- If a robot's waist overruns its travel, a dog pushes a slider along this rod into a buffer. The rod guides the slider and carries its tipping load.
- Two iron lugs hold it: each 36 mm thick, bored 40 mm, with 190 mm between their inner faces. Their faces are left as cast.
- Between them, in line: a 70 mm long buffer with a 41 mm bore, the slider (50 mm wide, bored 40 mm), and a second such buffer.
- The slider moves up to 32 mm either way.
- Worst blow: 108 kN along the rod, acting 55 mm off its axis. The buffer passes the push itself to the lug.
- The rod must draw out endways, so that buffers can be renewed.
- It may stand unused for years in a dusty hall and must still let the slider move.
- 120 a year.

The blow reaches the rod as a tipping couple: 108 kN × 55 mm = 5,940 N m. Across lug centres 226 mm apart that is 26.3 kN at each end. With the slider 32 mm off centre, the rod bends with 26.3 kN × 120 mm = 3,160 N m beside it, or about 510 MPa. Plain steel would stay bent. 42CrMo4, hardened and tempered to about 34 HRC, yields at no less than 750 MPa at this thickness.

The rod is turned from both ends and then ground to 39.9 mm. That leaves 0.1 mm in the 40 mm bores, so the slider runs freely and the rod pushes in by hand. Blackening slows rust only while it is oiled, and a dry rod would rust in its years of standing. The blow acts 55 mm off the axis of a slider only 50 mm wide, so the slider's ends press on the rod with 5,940 N m / 50 mm = 119 kN each. The slider jams, and the buffer does nothing, once friction reaches 108 / (2 × 119) = 0.45, which dry, rusty steel can. So the rod and the bores are coated with a rust-preventing grease when they are put together, and again whenever the buffers are renewed. The buffers and the slider cover the rod from lug to lug, 70 + 50 + 70 = 190 mm, and keep most of the dust off the grease.

It has no head or shoulder. It is 276 mm long, 7 mm more than the lugs at each end, with a circlip groove 1 mm outside each lug. The buffers push on the lugs, so the circlips bear only the slider's drag on the rod. At a friction of 0.15, for greased steel, that is 2 × 119 × 0.15 = 36 kN, less 2 × 26.3 × 0.15 = 8 kN that the lugs hold, or 28 kN. A 40 mm circlip holds about 50 kN. With one circlip off, the rod draws out.

The two lugs measure 262 mm across and can come out of the mould 1 to 2 mm wider. Grooves right at their faces would leave the circlips only 0.2 mm of play, and the second circlip then wouldn't go in. So each groove begins 132 mm from the rod's middle. That gives 2.2 mm of play and leaves 4.15 mm of rod beyond each groove, where a 40 mm circlip needs at least 3.8 mm.

The model, in build123d:

```python
"""Stop rod. It goes in coated with rust-preventing grease, so that the slider can't jam on it."""

from collections import namedtuple
from build123d import *

SUBTRACT = Mode.SUBTRACT
LEAD_IN = 0.5
WIDE_FIT = 0.1
Buffer = namedtuple("Buffer", "d length bore stroke joules kilonewtons m", defaults=(None,))  # of the end stops, with the thread of its screw
WAIST_BUFFER = Buffer(75, 70, 41, 32, 1600, 108)
Clip = namedtuple("Clip", "d t groove slot width")  # DIN 471 and DIN 472
CLIP_40 = Clip(40, 1.75, 37.5, 1.85, 4.4)
Turned = namedtuple("Turned", "start outside inside grooves", defaults=((), ()))
STOP_ROD_D = 40
SLIDER_W = 50
STOP_GAP = SLIDER_W / 2 + WAIST_BUFFER.length
STOP_LUG_T = 36
CAST_ROOM = 1  # at each end, as the lugs' faces are left as cast and can stand farther out


def outline(*corners):
    """A polygon in XY; a corner (x, y, r) is rounded."""
    points = [c[:2] for c in corners]
    if sum(a[0] * b[1] - a[1] * b[0] for a, b in zip(points, points[1:] + points[:1])) < 0:
        points.reverse()
    with BuildSketch() as sketch:
        Polygon(*points, align=None)
        for x, y, r in (c for c in corners if len(c) > 2):
            fillet(sketch.vertices().sort_by_distance((x, y, 0))[0], r)
    return sketch.sketch


def oblong(x0, x1, y0, y1, r=0):
    return outline(*[(x, y, r) if r else (x, y) for x, y in ((x0, y0), (x1, y0), (x1, y1), (x0, y1))])


def contour(start, steps, sense):
    """(r, z) along the outside (sense 1) or the inside (-1) of a turned piece, with a lead-in on each standing edge."""
    points, z, last = [], start, None
    for d, end, *taper in steps:
        r = (taper[0] if taper else d) / 2
        rise = LEAD_IN * 4 if last is None else sense * (r - last)
        lead = min(LEAD_IN, 0.6 * abs(rise)) if abs(rise) > 0.1 else 0
        if rise > 0.1:
            points += [(r - sense * lead, z), (r, z + lead)]
        elif rise < -0.1:
            points[-1:] = [(last, z - lead), (last - sense * lead, z), (r, z)]
        elif rise > 0:
            points.append((r, z + LEAD_IN))
        elif rise:
            points[-1:] = [(last, z - LEAD_IN), (r, z)]
        points.append((d / 2, end))
        z, last = end, d / 2
    return points[:-1] + [(last, z - LEAD_IN), (last - sense * LEAD_IN, z)]


def diameter_at(steps, z):
    return next(step[0] for step in steps if step[1] > z)


def is_inside(piece, groove):
    return groove[0] < diameter_at(piece.outside, groove[1]) - 4


def turned(piece):
    """The half section of a turned piece, ready to revolve about z."""
    outside = contour(piece.start, piece.outside, 1)
    inside = contour(piece.start, piece.inside, -1) if piece.inside else [(0, piece.start), (0, outside[-1][1])]
    with BuildSketch() as section:
        add(outline(*outside, *inside[::-1]))
        for groove in piece.grooves:
            d, z, width = groove
            add(oblong(d / 2, d / 2 + (-2 if is_inside(piece, groove) else 2), z, z + width), mode=SUBTRACT)
    return Plane.XZ * section.sketch


STOP_SPAN = STOP_GAP + STOP_LUG_T + CAST_ROOM  # from the rod's middle to each groove
STOP_ROD = Turned(-STOP_SPAN - 6, [(STOP_ROD_D - WIDE_FIT, STOP_SPAN + 6)], (), [(CLIP_40.groove, z, CLIP_40.slot) for z in (-STOP_SPAN - CLIP_40.slot, STOP_SPAN)])

with BuildPart() as rod:
    revolve(turned(STOP_ROD), Axis.Z)

result = rod.part
```
